Three hinges of a leg brace each turn on a tapped sleeve. Your part closes the sleeve's open end and keeps the hinge stack from coming apart.

The sleeve is 7.95 mm outside with an M5 thread. One of the three is blind, with 9.3 mm of thread from the end face. At two hinges the part's head lies in a round recess 16.4 mm across and 1.5 mm deep, whose floor is level with the sleeve's end. At one side a notch 4.4 mm wide runs 3 mm further out; it stays empty here. The head may stand at most 1.5 mm proud of the plate, because one of them faces the wearer's leg. At the third hinge it retains a loose washer with an 8.2 mm bore.

The sleeve takes the joint's load; this part sees end force only, but must seat squarely on the sleeve. It is worn against clothing and sweat, and a clinic should be able to undo it with a plain screwdriver. 360 a year.

A low, wide-headed screw does the whole job. The head is 16 mm across, so it fills the round of the recess, though not its notch, with 0.2 mm of play a side and covers the washer's bore amply.

Its rim runs straight for 0.85 mm, and a round of 0.5 mm leads it into a shallow dome. At the two hinges with a recess, rim and round lie below the plate's face. The dome rises to 2.6 mm, 1.1 mm proud, so cloth and skin meet no rim there. At the third hinge nothing hides the rim: the head stands 2.6 mm proud of the washer, and a sharp edge would catch cloth or scrape skin. The round takes that edge away. The slot is 1.5 mm wide and 1.3 mm deep. Its floor lies 0.45 mm above the straight rim, which stays whole all round. After milling, an abrasive brush breaks the slot's edges by 0.1 to 0.2 mm, too little to draw in the model.

The shank is 8 mm long, which leaves 1.3 mm of thread free in the blind sleeve. Under the head a relief of 3.8 mm diameter and 1.6 mm length lets the thread run out, so that the head seats flat. Medium thread locker keeps the swinging joint from working the screw loose, and still lets a screwdriver undo it.

All of it but the slot is turned from bar. Stainless 303 cuts freely and stands sweat, though less well than 304; the low load asks for nothing stronger.

The model, in CadQuery:

```python
"""Pivot screw."""

import cadquery as cq

FLANGE_D = 16
PIVOT_THREAD = 5
PIVOT_SCREW_L = 8
PIVOT_HEAD_H = 2.6
PIVOT_RIM_H = 1.2  # where rim and dome would meet without the round
PIVOT_EDGE_R = 0.5  # the rim stands bare at the third hinge
PIVOT_RELIEF_D, PIVOT_RELIEF_L, SLOT_W, SLOT_DEEP = 3.8, 1.6, 1.5, 1.3
PIVOT_LEAD = 0.6

PIVOT_DOME_R = ((FLANGE_D / 2) ** 2 + (PIVOT_HEAD_H - PIVOT_RIM_H) ** 2) / (2 * (PIVOT_HEAD_H - PIVOT_RIM_H))
# The centre of the rim's round, seen from the dome's centre, gives the round's ends on rim and dome
ROUND_X = FLANGE_D / 2 - PIVOT_EDGE_R
ROUND_Z = ((PIVOT_DOME_R - PIVOT_EDGE_R) ** 2 - ROUND_X**2) ** 0.5
DOME_Z, REACH = PIVOT_HEAD_H - PIVOT_DOME_R, PIVOT_DOME_R / (PIVOT_DOME_R - PIVOT_EDGE_R)

screw = (
    cq.Workplane("XZ")
    .moveTo(0, -PIVOT_SCREW_L)
    # From the tip up to the head's underside at z = 0
    .lineTo(PIVOT_THREAD / 2 - PIVOT_LEAD, -PIVOT_SCREW_L)
    .lineTo(PIVOT_THREAD / 2, PIVOT_LEAD - PIVOT_SCREW_L)
    .lineTo(PIVOT_THREAD / 2, -PIVOT_RELIEF_L)
    .lineTo(PIVOT_RELIEF_D / 2, -PIVOT_RELIEF_L)
    .lineTo(PIVOT_RELIEF_D / 2, 0)
    # Rim, round and dome
    .lineTo(FLANGE_D / 2, 0)
    .lineTo(FLANGE_D / 2, DOME_Z + ROUND_Z)
    .radiusArc((ROUND_X * REACH, DOME_Z + ROUND_Z * REACH), -PIVOT_EDGE_R)
    .radiusArc((0, PIVOT_HEAD_H), -PIVOT_DOME_R)
    .close()
    .revolve(360, (0, 0), (0, 1))
)

slot = (
    cq.Workplane("XY", origin=(0, 0, PIVOT_HEAD_H - SLOT_DEEP))
    .box(2 * FLANGE_D, SLOT_W, PIVOT_HEAD_H, centered=(True, True, False))
)
result = screw.cut(slot)  # a brush breaks its edges by 0.1 to 0.2
```
